A small photoelectric sensor looks through an opening in a steel panel to see parcels on a belt, and needs a mount behind that panel. Measure from the panel's rear face and from the lower edge of the opening, which is 24 mm wide and 11 mm high. The sensor weighs 15 g, is 18 mm deep, 32 mm wide and 11 mm high, and must fill the opening's height. Its two upright 3.4 mm holes are 24 mm apart and lie 15 mm behind the panel. M4 threads are available 15 mm below the edge, 8 mm to each side of the middle. An outer wall stands 25 mm behind the panel. The space is dry and closed. 1,200 a year.

The sensor sits level with the opening's lower edge and the threads lie below it, so an angle with one bend does the job: a shelf 21 mm deep and a leg 21 mm high, both 36 mm wide. The shelf carries the sensor's full depth and ends 4 mm short of the outer wall.

The load is a few grams. The 1.5 mm sheet is chosen for the pressed-in nuts, not for strength. DC01 bends cleanly and is zinc plated against rust.

The shelf has two 4.2 mm seats for M3 clinch nuts, 24 mm apart, so that nobody has to hold a loose nut under it. The sensor is then screwed down from above, before the wall closes the space. The leg has two 4.5 mm holes, 16 mm apart. Their screws are driven straight from outside, before the wall is on, and their heads stay clear below the nuts and screw tips. The holes' play allows the sensor to be set to the opening.

The model, in build123d:

```python
"""Sensor bracket. Its back is x = 0, the sensor's seat z = 0."""

from build123d import *

CLEAR = {3: 3.4, 4: 4.5, 5: 5.5, 6: 6.6, 8: 9.0, 12: 13.0}  # ISO 273 clearance holes
CLINCH = {3: (4.2, 6.3, 1.5), 4: (5.4, 7.9, 2)}  # self-clinching nuts: hole, body, height
SHEET = 1.5
EYE_PITCH = 24
EYE_Z = 775
WINDOW_SCREW_Z = 760
EYE_FOOT = 16
EYE_FOOT_Z = 754
HANGING = (Align.CENTER, Align.CENTER, Align.MAX)
UP = (0, 0, 1)
BOTH = (-1, 1)


def at(x, y, z, way=UP):
    """A place whose z points the given way: out of a hole, toward a screw's head."""
    return Plane((x, y, z), z_dir=way).location


def holes(places, d, depth):
    with Locations(*places):
        Cylinder(d / 2, depth, align=HANGING, mode=Mode.SUBTRACT)


def outline(points, plane=Plane.XY):
    """A polygon through (u, v) or (u, v, corner radius)."""
    with BuildSketch() as sketch:
        Polygon(*[p[:2] for p in points], align=None)
        for u, v, r in [p for p in points if len(p) == 3]:
            fillet(sketch.vertices().sort_by_distance((u, v, 0))[0], r)
    face = sketch.face()
    return plane * (face if face.normal_at().Z > 0 else -face)


def bent(path, t, r, plane):
    """The section of bent sheet: the metal lies left of the path, with inner radius r."""
    points = [Vector(*p) for p in path]
    ways = [(b - a).normalized() for a, b in zip(points, points[1:])]
    near, far = [], []
    for point, a, b in zip(points, [ways[0], *ways], [*ways, ways[-1]]):
        across = point + Vector(-a.Y - b.Y, a.X + b.X) * (t / (1 + a.dot(b)))
        turn = a.cross(b).Z
        radii = [(), ()] if abs(turn) < 1e-9 else [(r + t,), (r,)] if turn > 0 else [(r,), (r + t,)]
        near.append((point.X, point.Y, *radii[0]))
        far.append((across.X, across.Y, *radii[1]))
    return outline(near + far[::-1], plane)


EYE_SCREW_X = 15

with BuildPart() as part:
    extrude(bent([(21, 0), (0, 0), (0, EYE_FOOT_Z - EYE_Z)], SHEET, SHEET, Plane.XZ), EYE_PITCH / 2 + 6, both=True)
    holes([at(SHEET, s * EYE_FOOT / 2, WINDOW_SCREW_Z - EYE_Z, (1, 0, 0)) for s in BOTH], CLEAR[4], SHEET)
    holes([at(EYE_SCREW_X, s * EYE_PITCH / 2, 0) for s in BOTH], CLINCH[3][0], SHEET)

result = part.part
```
